- Job: the beam behind the waist of a hip exoskeleton, joining its two arms. 800 a year.
- Datum: its middle; X along it, Y away from the wearer, Z upward across it.
- Arms: tubes 12 (Y) × 20 mm (Z), corners R3.5, slide in from both ends. Their inner ends stand at |X| = 32 to 62.
- Clamps: a collar surrounds the last 17.3 mm of each end. Its shoe must reach the arm tube from +Y at |X| = 112 to 124, down to Y = 5. The collar closes round the member inboard of |X| = 110.7.
- Brackets hold it at |X| = 68; an M3 stop screw enters there from +Y.
- A brake resistor, 21 × 15.8 mm, sits on +Y at X = 0 and needs cooling. Its M3 screw has a 5 mm spacer that passes the opposite wall.
- Leads enter from below at |X| = 10, through grommets for 7 mm holes.
- Load: 16 N m about X at each end, opposed or the same way.
- Room: 251 mm between the arm covers.

The load is torsion, so I want a closed tube. Drawn 6061-T6, 24 × 16 mm with a 1.8 mm wall, leaves a bore of 20.4 × 12.4 mm: 0.4 mm of play round the arm tubes. With opposed ends, 16 N m / (2 × 307 mm² × 1.8 mm) gives only 14 MPa of shear in the full section.

It is sawn to 250 mm, then drilled and milled. The shoe needs an opening, so each end has a notch from |X| = 110.8 outward that removes everything above Y = 4.2. That opens the section, so the notch starts just outboard of the collar's closed part, which takes the torque to the uncut tube. The notch roots have a 3 mm radius.

The lead holes are round and lie in the lower wall, clear of the arm tubes. At the middle, a 3.4 mm hole takes the resistor's screw and a 5.2 mm hole opposite lets the spacer through, so the screw clamps one wall and can't squash the tube. Aluminium spreads the resistor's heat. The member is anodised against sweat.

The model, in FreeCAD:

```python
"""Cross member."""

import FreeCAD as App
import Part
from FreeCAD import Vector

LEFT, RIGHT = 1, -1
SIDES = (LEFT, RIGHT)
CLEAR = {2: 2.2, 2.5: 2.9, 3: 3.4, 4: 4.5}
CROSS_H, CROSS_W, CROSS_WALL, CROSS_R, CROSS_L, CROSS_NOTCH, NOTCH_R = 24, 16, 1.8, 4, 250, 4.2, 3
CROSS_WAY_X = 10
CROSS_WAY_D = 7
RESISTOR_SPACER_WAY_D = 5.2
COLLAR_L = 17.3
BRIDGE_L = 3
BRACKET_X = 68


def pin(d, at, length, along=(0, 0, 1)):
    """A round core pin that starts at a point."""
    return Part.makeCylinder(d / 2, length, Vector(*at), Vector(*along))


def rounded_bar(size, radius, along, at=(0, 0, 0)):
    """A box centred on a point, with its edges along one direction rounded."""
    size, along = Vector(*size), Vector(*along)
    box = Part.makeBox(size.x, size.y, size.z, Vector(*at) - size * 0.5)
    edges = [e for e in box.Edges if abs(e.tangentAt(e.FirstParameter).dot(along)) > 0.99]
    return box.makeFillet(radius, edges)


def tube(length, width, height, wall, radius):
    outer = rounded_bar((length, width, height), radius, (1, 0, 0))
    inner = rounded_bar((length, width - 2 * wall, height - 2 * wall), radius - wall, (1, 0, 0))
    return outer.cut(inner)


COLLAR_X = CROSS_L / 2 - COLLAR_L
NOTCH_X = COLLAR_X + BRIDGE_L + 0.1

member = tube(CROSS_L, CROSS_W, CROSS_H, CROSS_WALL, CROSS_R)
cuts = [pin(CROSS_WAY_D, (side * CROSS_WAY_X, 0, 0), CROSS_H, along=(0, 0, -1)) for side in SIDES]
# for the brake resistor, whose heat sink it is
cuts.append(pin(CLEAR[3], (0, 0, 0), CROSS_W, along=(0, 1, 0)))
cuts.append(pin(RESISTOR_SPACER_WAY_D, (0, 0, 0), CROSS_W, along=(0, -1, 0)))
cuts += [pin(CLEAR[3], (side * BRACKET_X, 0, 0), CROSS_W, along=(0, 1, 0)) for side in SIDES]
# a notch at each end lets the shoe onto the arm tube
cuts += [rounded_bar((2 * CROSS_W, 2 * CROSS_W, 2 * CROSS_H), NOTCH_R, (0, 0, 1),
                     at=(side * (NOTCH_X + CROSS_W), CROSS_NOTCH + CROSS_W, 0)) for side in SIDES]
for tool in cuts:
    member = member.cut(tool)

result = member.removeSplitter()
Part.show(result)
```
